- One of two side rails of a 2,980 mm pallet conveyor; it carries the rollers' chain-side ends.
- Datum: x from mid-length, to the right as seen from outside; y outward from the axles' end faces; z from the floor.
- Twenty fixed axles, M12 in their ends, z 495.6: x ±67.5, then four pitches of 134.9 and five of 166.7 each way.
- Leg tops at z 385, x ±857 and ±1,455. M10 bolts: x ±1,455, z 415 and 450; x ±817 and ±897, z 421.
- Drive tie, M10: x 1,189, 1,234, 1,314 and 1,359, z 421.
- Chain cover: underside z 550.1; M6 at x ±405 and ±1,355, y 24.8.
- Terminal box, M6: x -1,025 and -1,245, z 440; earth screw M6, x -1,305.
- A chain runs 42 mm inboard of the axle ends.
- Load: half of a 2,000 kg pallet, 1,200 mm long.
- Any roller must lift out at this side. Hands touch the edges.
- 30 a year.

Lifting a roller out decides the section. An inward top flange would sit above the axle ends and trap them, so the top flange turns outward, where it also carries the chain cover. The bottom flange turns inward and rests on the legs. Its edge stays 12 mm clear of the chain.

The rail is laser-cut from 4.76 mm S235, folded twice and powder coated; all holes but the cover's lie in the web. It is 165 mm high; from the web's outer face, the flanges reach 30 mm outward and 35 mm inward. With the pallet midway between the inner legs, 1,714 mm apart, one rail sees 9.81 kN x (1.714/4 - 1.2/8) m = 2.7 kN m. The section's 3.4 million mm⁴ keeps simple bending near 66 N/mm². That holds only while the rail can't bow sideways, as a Z section tries to. The axles and ties hinder it; left wholly free, the rail would reach about 117 N/mm², still half of S235's yield of 235.

Axle, leg and tie bolts pass through clearance holes. The cover's four M6 threads and the earth thread are tapped in the rail, so no loose nuts are needed there. The flanges' long edges are broken by 0.4 mm for the hands that lift the cover and the rollers.

The model, in build123d:

```python
"""Far rail. Open above the axles: with the cover off, and its chains and two bolts undone, any roller tips up at this end and draws out of the other rail.
Here y runs inward from the web's outer face; the brief's y is 4.76 less this one."""

from build123d import *

T2 = 1.9
T3 = 3.04
T5 = 4.76
T6 = 6.35
BEND_R = {T2: 2, T3: 4, T5: 6, T6: 8}
CLEAR = {5: 5.5, 6: 6.6, 8: 9, 10: 11, 12: 13.5, 16: 17.5, 20: 22}  # ISO 273
DOWN = (0, 0, -1)
SIDES = (1, -1)
ROLLER_TOP = 540
ROLLER_D = 88.9
CHAIN_PITCH = 15.875
ROLLER_Z, MID_PITCH, END_PITCH = ROLLER_TOP - ROLLER_D / 2, 8.5 * CHAIN_PITCH, 10.5 * CHAIN_PITCH
HALF_ROW = [(k + 0.5) * MID_PITCH for k in range(5)] + [4.5 * MID_PITCH + k * END_PITCH for k in range(1, 6)]
ROLLER_X = [-x for x in reversed(HALF_ROW)] + HALF_ROW
RAIL_Z = 385
RAIL_FLANGE = 35
RAIL_L = 2980
END_LEG_X = 1455
MID_LEG_X = 857
END_LEG_BOLTS = (415, 450)
MID_LEG_BOLTS = (40, 421)
FAR_FLANGE, COVER_TOP, COVER_SCREWS, COVER_SCREW_Y = 30, ROLLER_TOP + 12, (-1355, -405, 405, 1355), 20  # the far rail's top flange turns outward
EDGE_BREAK = 0.4
BOX_SCREWS = (1025, 1245)
BOX_SCREW_Z = 440
RAIL_EARTH_X = 1305
HANGER_X = ROLLER_X[1]
HANGER_SPANS = (MID_LEG_BOLTS[0], 85)


def outline(*corners, mode=Mode.ADD):
    """A polygon in the open sketch; a corner (x, y, r) is rounded."""
    face = Face(Wire.make_polygon([c[:2] for c in corners]))
    for x, y, r in (c for c in corners if len(c) == 3):
        face = face.fillet_2d(r, [face.vertices().sort_by_distance((x, y, 0))[0]])
    add(face, mode=mode)


def discs(d, *centres, mode=Mode.ADD):
    with Locations(*centres):
        Circle(d / 2, mode=mode)


def strip(t, *points, r=None):
    """The section of a folded sheet that lies to the left of these points, with its bend radii."""
    line = [Vector(p) for p in points]
    ways = [(b - a).normalized() for a, b in zip(line, line[1:])]
    right, left = [], []
    for p, a, b in zip(line, ways[:1] + ways, ways + ways[-1:]):
        q = p + Vector(-a.Y - b.Y, a.X + b.X) * (t / (1 + a.dot(b)))
        turn = a.cross(b).Z
        radii = [((r or BEND_R[t]) + t * (turn * s > 0),) if abs(turn) > 1e-6 else () for s in SIDES]
        right.append((p.X, p.Y, *radii[0]))
        left.append((q.X, q.Y, *radii[1]))
    outline(*right, *reversed(left))


def rod(d, at, way, length, r=0, mode=Mode.ADD):
    """A cylinder in the open part, its rims chamfered by r."""
    solid = Solid.make_cylinder(d / 2, length, Plane(at, z_dir=way))
    add(solid.chamfer(r, None, solid.edges().filter_by(GeomType.CIRCLE)) if r else solid, mode=mode)


def bore(d, at, way, length):
    rod(d, at, way, length, mode=Mode.SUBTRACT)


def hanger_bolts(*spans):
    return [(HANGER_X + s * x, MID_LEG_BOLTS[1]) for s in SIDES for x in spans]


def rail(top_flange, top, clear_6, tapped_6, clear_10, edge_break):
    """Folded along x; its web's outer face lies at y = 0, and its bottom flange points inward. Hands meet the flanges' edges, so these are broken."""
    leg_bolts = [(s * END_LEG_X, z) for s in SIDES for z in END_LEG_BOLTS] + [(s * MID_LEG_X + a * MID_LEG_BOLTS[0], MID_LEG_BOLTS[1]) for s in SIDES for a in SIDES]
    with BuildPart() as piece:
        with BuildSketch(Plane.YZ):
            strip(T5, (top_flange, top), (0, top), (0, RAIL_Z), (RAIL_FLANGE, RAIL_Z))
        extrude(amount=RAIL_L / 2, both=True)
        if edge_break:
            chamfer([edge for edge in piece.edges().filter_by(Axis.X) if round(edge.center().Y, 2) in (top_flange, RAIL_FLANGE)], edge_break)
        with BuildSketch(Plane.XZ):
            discs(CLEAR[12], *[(x, ROLLER_Z) for x in ROLLER_X])
            discs(CLEAR[10], *leg_bolts, *clear_10)
            discs(6, *tapped_6)
            if clear_6:
                discs(CLEAR[6], *clear_6)
        extrude(amount=-T5, mode=Mode.SUBTRACT)
    return piece.part


edge_break = EDGE_BREAK

with BuildPart() as piece:
    add(rail(-FAR_FLANGE, COVER_TOP - T2 - T5, [(-x, BOX_SCREW_Z) for x in BOX_SCREWS], [(-RAIL_EARTH_X, BOX_SCREW_Z)], [(-x, z) for x, z in hanger_bolts(*HANGER_SPANS)], edge_break))
    for x in COVER_SCREWS:
        bore(6, (x, -COVER_SCREW_Y, COVER_TOP - T2), DOWN, T5)

result = piece.part
```
